- Corner post at the front of a welded outdoor kiosk cabin; it frames the door opening and helps carry the roof.
- Datum: the cabin's outer front corner at floor level.
- It stands on a 3 mm floor plate and ends at the eaves, 2245 mm up. One part serves left and right.
- The door opening begins 95.25 mm in from the outside.
- A head rail, 50.8 mm deep and 76.2 mm high, meets the side toward the opening, flush with front and top.
- A side rail of the same section and the wall sheet, recessed 50.8 mm, are cut to meet the rear face.
- A door stop lies against the opening side, 36.5 to 68.3 mm behind the front.
- Two 120 mm hinges, centred 299 and 1869 mm up, seat on the front face 5 to 10 mm from the opening. They carry 60 kg, centred 0.5 m out.
- Roof and snow: 4.8 kN at most.
- Room: 140 mm rearward.
- 240 a year.

The post has to give flat faces to rails, wall, stop and hinges, all square to each other, and carry a modest load. I saw it from S235 box section, 95.25 × 95.25 × 3 mm and 2245 mm long. It needs no holes, because everything is welded on.

The width follows from the opening. The depth follows from the door stop, which reaches 68.3 mm behind the front. A 50.8 mm deep section would leave its rear part without backing; 95.25 mm supports all of it.

The outside corners have a 5 mm radius, so the flat begins just where the hinge seats do.

Strength doesn't decide the size. The roof and snow give 4800 N / 1090 mm² = 4.4 MPa. The doors pull the upper hinge with 600 × 0.5 / 1.57 = 190 N. At 240 a year, plain sawn stock needs no tooling, and the same piece fits both corners.

CAD program (OpenSCAD, mm):

```openscad
// Front post.

$fn = 96;

FRONT_POST = [95.25, 95.25, 3];
WALL_H = 2245;
eps = 1;

module rectangle_rounded(w, h, r) {
    offset(r = r)
        square([w - 2 * r, h - 2 * r], center = true);
}

module box_section(w, h, wall) {
    difference() {
        rectangle_rounded(w, h, wall + 2);
        rectangle_rounded(w - 2 * wall, h - 2 * wall, 2);
    }
}

// A length of stock along X, about its middle.
module sawn(length) {
    rotate([90, 0, 90])
        linear_extrude(height = length, center = true)
            children();
}

sawn(WALL_H)
    box_section(FRONT_POST[0], FRONT_POST[1], FRONT_POST[2]);
```
